The dust bin of a robot vacuum needs a lid that covers its filter and leads the cleaned air to the blower. Datum: robot's centre on the floor, y rearward, z up, mm.

- The lid fits an opening in the bin's top, x ±62.6, up to y 151.8, flush at z 72.
- It rests on a filter frame with its face at z 63. The pleated filter, 80 x 44, centred at (0, 118), ends at z 61 and must be held down. A sponge under it, squeezed by 1 mm, pushes it up.
- Air leaves forward at y 80.6 into a foam-edged duct, x 2 to 56, up to z 68.
- Hinge: saddles for 4 mm pins, axis y 83.6, z 63, from x ±62 to ±66. They are open below: the bin's top is set down over the pins, and the bin's body shuts them in. The lid opens 92°.
- Two 6 x 3 magnets in the frame at (±50, 118) stand 1.5 proud. The lid carries their partners.
- A finger notch lies behind it, x 16 to 34, y 150 to 161.
- Suction 4,000 Pa.
- 50,000 a year, opened weekly.

The space between filter frame and top is only 9 mm high, so the lid itself is the air chamber: a shallow ABS tub with a 2 mm roof and 1.8 mm sides. A notch 56 mm wide and 6.8 mm high in its front wall lets the air out to the duct.

Full suction loads the roof with 124 x 71 mm x 0.004 N/mm², or 35 N. Treated as a plate held at its edges, it sees about 3 MPa, so 2 mm is enough. Two ribs reach 2 mm below the rim and press on the filter, so that it can't lift.

The 4 mm hinge pins are moulded on, which saves two loose pieces. The magnet pockets are 4.5 mm deep. The lid's 3 mm magnets fill the bottom, and the frame's magnets enter the remaining 1.5 mm and locate the two parts.

A tab, 14 mm wide and set 0.2 mm below the top, reaches into the finger notch for lifting.

The part in FreeCAD (millimetres):

```python
"""Bin lid."""

import FreeCAD as App
import Part
from FreeCAD import Vector
from math import radians, tan

WALL = 2
DRAFT = 1
SIDES = (1, -1)  # left, right
DUCT_MOUTH = (-2, 60)
BIN_Y = 80
BIN_TOP = 72
DUST_X = 59
DUST_Y = (82.6, 150)
BIN_HINGE = (83.6, 63)
FILTER = (80, 44)
FILTER_Y = 118
FILTER_MAGNETS = [(-50, 118), (50, 118)]


def rect(x0, x1, y0, y1, z, r=0):
    """A rectangular wire at height z; its corners are rounded if r is given."""
    if not r:
        corners = [Vector(x0, y0, z), Vector(x1, y0, z), Vector(x1, y1, z), Vector(x0, y1, z)]
        return Part.makePolygon(corners + corners[:1])
    up = Vector(0, 0, 1)
    return Part.Wire([
        Part.makeCircle(r, Vector(x0 + r, y0 + r, z), up, 180, 270),
        Part.makeLine(Vector(x0 + r, y0, z), Vector(x1 - r, y0, z)),
        Part.makeCircle(r, Vector(x1 - r, y0 + r, z), up, 270, 360),
        Part.makeLine(Vector(x1, y0 + r, z), Vector(x1, y1 - r, z)),
        Part.makeCircle(r, Vector(x1 - r, y1 - r, z), up, 0, 90),
        Part.makeLine(Vector(x1 - r, y1, z), Vector(x0 + r, y1, z)),
        Part.makeCircle(r, Vector(x0 + r, y1 - r, z), up, 90, 180),
        Part.makeLine(Vector(x0, y1 - r, z), Vector(x0, y0 + r, z)),
    ])


def lean(start, end):
    return abs(end - start) * tan(radians(DRAFT))


def block(x0, x1, y0, y1, start, end, r=0):
    """A rectangular block from start to end along Z; the sides lean in by the draft."""
    d = lean(start, end)
    far = rect(x0 + d, x1 - d, y0 + d, y1 - d, end, r - d if r else 0)
    return Part.makeLoft([rect(x0, x1, y0, y1, start, r), far], True, True)


def peg(d, at, start, end):
    """A round peg from start to end along Z; the side leans in by the draft."""
    way = Vector(0, 0, 1 if end > start else -1)
    return Part.makeCone(d / 2, d / 2 - lean(start, end), abs(end - start), Vector(at[0], at[1], start), way)


def lid_tab(start, end):
    wire = rect(18, 32, DUST_Y[1], DUST_Y[1] + 4, start, 1)
    return Part.Face(wire).extrude(Vector(0, 0, end - start))


def bin_lid_plan(start, end, inset=0):
    return block(inset - DUST_X - 3, DUST_X + 3 - inset, BIN_Y + 0.6 + inset, DUST_Y[1] + 1.2 - inset,
                 start, end, 3 - inset / 2)


def bin_outlet(start, end):
    return block(DUCT_MOUTH[0] + 3, DUCT_MOUTH[1] - 3, BIN_Y - 1, BIN_Y + 4, start, end)


def make_bin_lid():
    """The room over the filter; the air leaves by the notch in its front."""
    y, z = BIN_HINGE
    part = bin_lid_plan(z, BIN_TOP)
    part = part.cut(bin_lid_plan(z, BIN_TOP - WALL, 1.8))
    part = part.cut(bin_outlet(z, BIN_TOP - WALL - 0.2))

    pads = []
    for side in SIDES:
        pads.append(Part.makeCylinder(2, 3.8, Vector(side * (DUST_X + 3 - 0.3), y, z), Vector(side, 0, 0)))
    pads += [peg(9.5, at, BIN_TOP - 1, z) for at in FILTER_MAGNETS]
    pads.append(lid_tab(BIN_TOP - WALL, BIN_TOP - 0.2))
    half = (FILTER[1] - 1) / 2
    for x in (-20, 20):
        pads.append(block(x - 0.7, x + 0.7, FILTER_Y - half, FILTER_Y + half, BIN_TOP - 1, z - 2))
    part = part.multiFuse(pads).removeSplitter()

    for at in FILTER_MAGNETS:
        part = part.cut(peg(6.3, at, z, z + 4.5))
    return part


result = make_bin_lid()
Part.show(result)
```
